A mobile robot's computer and control board must slide out rearward together for service. Please design what carries them; 200 a year.

Datum: centre of the flat shelf that it slides on; x right, y rearward, z up. Two fixed shoulder screws stand at x ±36, y -117: shoulder 6 mm, 2.2 mm high, head 12 mm. A removable rear plate, front face at y 129, brings M4 screws at x ±62, z 17. The way out is 144 mm wide, and the ceiling is at z 55.

The board (120 x 110 mm) has M3 holes at x ±55, y 21 and 105. The computer (420 g) has M4 holes at x ±54, y -103 and -33. Both need 5 mm of air below. The board's plugs leave rearward within x ±53, up to z 23. Five snap-in couplers, each needing a 19.3 x 14.8 mm opening, must face the rear above them. Dry, indoors.

Everything must let go from the rear, so the front end gets no screws. Two slots, 6.4 mm wide and open at the front edge, run under the heads of the shoulder screws. Their mouths are flared, so the drawer finds them unseen. The slots run 2 mm past the pins, so the rear plate can close on the flange before they bottom.

One bend makes the piece: a floor 140 mm wide and a rear flange 52 mm high, 3 mm below the ceiling. It is 2 mm 5052 aluminium, which bends without cracking and can stay bare in a dry place. The flange carries two M4 clinch nuts for the rear screws.

A window 109 mm wide and 25 mm high lets the board's plugs through. Above it the five coupler openings stand at 24 mm pitch, which leaves 4.7 mm between them. Board and computer stand on 8 mm clinch standoffs, which leave 6 mm of air above the sheet and need no loose nuts underneath.

The model, in build123d:

```python
"""Electronics drawer. Its slots run under two shoulder screws, and its flange, which carries the couplers, is screwed to the rear plate,
here called the gate. The shelf that it slides on lies at z = 167; x and y are the brief's"""

import math
from build123d import *

DEPTH = 470
PLATE = 2
CRADLE_Y = 131
CRADLE_Z = 167
GATE_TOP = 192
GATE_Y = CRADLE_Y - PLATE
DRAWER_W, DRAWER_PINS, DRAWER_PIN_D, DRAWER_SCREWS = 140, [(-36, -117), (36, -117)], 6, [(-62, 184), (62, 184)]
DRAWER_TOP = 219
PLUG_WINDOW_W = 109
COUPLER_Z = 206
KEYSTONE = (19.3, 14.8)
COUPLERS = {"speaker": -48, "antenna": -24, "camera": 0, "display": 24, "lidar": 48}
BOARD_Y = 71
BOARD_HOLES = [(x, y) for x in (-55, 55) for y in (-50, 34)]
COMPUTER_Y, COMPUTER_SCREWS = -68, [(x, y) for x in (-54, 54) for y in (-35, 35)]
CLINCH = {4: (5.4, 7.9, 2), 5: (6.4, 8.7, 2), 6: (8.7, 11, 4)}  # self-clinching nuts: shank, body and height
UP = (0, 0, 1)
BACK = (0, 1, 0)


def seat(point, way=UP, across=None):
    """A place whose z points the given way."""
    return Location(Plane(origin=point, z_dir=way, x_dir=across or ((0, 0, 1) if abs(way[2]) < 0.5 else (1, 0, 0))))


def level(points, z, way=UP):
    return [seat((x, y, z), way) for x, y in points]


def about(centre, offsets):
    return [(centre[0] + x, centre[1] + y) for x, y in offsets]


def holes(places, d, depth=5):
    with Locations(*places):
        Hole(d / 2, depth)


def block(x, y, z, mode=Mode.ADD):
    """A box between three pairs of limits."""
    with Locations((sum(x) / 2, sum(y) / 2, sum(z) / 2)):
        Box(abs(x[1] - x[0]), abs(y[1] - y[0]), abs(z[1] - z[0]), mode=mode)


def walls(path, z0, z1):
    """Upright faces along a path."""
    return [[(*a, z0), (*b, z0), (*b, z1), (*a, z1)] for a, b in zip(path, path[1:])]


def folded(faces, t, gap=0.15):
    """Sheet metal behind the given faces. The first is the base, anticlockwise seen from outside; each other face is bent
    from the first one that it meets, with an inside radius of one thickness, and its other shared edges are open seams."""
    faces = [[Vector(p) for p in face] for face in faces]
    sides = lambda face: list(zip(face, face[1:] + face[:1]))
    same = lambda e, f: (e[0] - f[0]).length + (e[1] - f[1]).length < 1e-4
    parent = {}
    for i in range(1, len(faces)):
        parent[i], flipped = next((j, same(e, f)) for j in range(i) for e in sides(faces[i]) for f in sides(faces[j]) if same(e, f) or same(e, f[::-1]))
        if flipped:
            faces[i].reverse()
    normals = [sum((a.cross(b) for a, b in sides(face)), Vector()).normalized() for face in faces]
    solids, roots = [], {}
    for i, face in enumerate(faces):
        n, lines = normals[i], []
        for a, b in sides(face):
            along, back = (b - a).normalized(), 0
            j = next((j for j, other in enumerate(faces) if any(same((b, a), f) for f in sides(other))), None)
            bend = j is not None and (parent.get(i) == j or parent.get(j) == i)
            if j is not None:
                half, convex = math.tan(math.radians(n.get_angle(normals[j])) / 2), n.cross(normals[j]).dot(along) > 0
                back = t * half * (convex + bend) + (0 if bend else gap)
            lines.append((a + n.cross(along) * back, along, j if bend else None))
        corners = [p + u * ((q - p).cross(v).dot(n) / u.cross(v).dot(n)) for (p, u, _), (q, v, _) in zip(lines[-1:] + lines, lines)]
        solids.append(Solid.extrude(Face(Wire.make_polygon(corners)), -n * t))
        roots.update({(i, line[2]): edge for line, edge in zip(lines, sides(corners)) if line[2] is not None})
    for i, j in parent.items():
        (a, b), n, turn = roots[j, i], normals[j], normals[j].cross(normals[i]).normalized()
        along = (b - a).normalized()
        start, end = sorted((p - a).dot(along) for p in roots[i, j])
        start, end = start if start > 1e-4 else 0, end if end < (b - a).length - 1e-4 else (b - a).length
        a, b = a + along * start, a + along * end
        centre = a - n * 2 * t if turn.dot(along) > 0 else a + n * t
        solids.append(Solid.revolve(Face(Wire.make_polygon([a, b, b - n * t, a - n * t])), n.get_angle(normals[i]), Axis(centre, turn)))
    return solids[0].fuse(*solids[1:]).clean()


DRAWER_SEATS = [seat((x, GATE_Y, z), BACK) for x, z in DRAWER_SCREWS]
M4_STANDOFF = 7.1

x, front = DRAWER_W / 2, 2 * PLATE - CRADLE_Y
with BuildPart() as drawer:
    add(folded([[(-x, front, CRADLE_Z), (-x, GATE_Y, CRADLE_Z), (x, GATE_Y, CRADLE_Z), (x, front, CRADLE_Z)], *walls([(-x, GATE_Y), (x, GATE_Y)], CRADLE_Z, DRAWER_TOP)], PLATE))
    block((-PLUG_WINDOW_W / 2, PLUG_WINDOW_W / 2), (GATE_Y - 10, DEPTH), (0, GATE_TOP), Mode.SUBTRACT)
    with Locations(*[(u, GATE_Y, COUPLER_Z) for u in COUPLERS.values()]):
        Box(KEYSTONE[0], 3 * PLATE, KEYSTONE[1], mode=Mode.SUBTRACT)
    with BuildSketch(Plane.XY.offset(CRADLE_Z)):
        with Locations(*[(pin, front) for pin, _ in DRAWER_PINS]):
            SlotCenterToCenter(2 * (DRAWER_PINS[0][1] - front + 2), DRAWER_PIN_D + 0.4, rotation=90)
            Rectangle(DRAWER_PIN_D + 3, DRAWER_PIN_D + 3, rotation=45)
    extrude(amount=PLATE, mode=Mode.SUBTRACT)
    holes(level(about((0, BOARD_Y), BOARD_HOLES), CRADLE_Z), 4.2)  # clinch standoffs M3
    holes(level(about((0, COMPUTER_Y), COMPUTER_SCREWS), CRADLE_Z), M4_STANDOFF)  # clinch standoffs M4
    holes(DRAWER_SEATS, CLINCH[4][0])

result = drawer.part
```
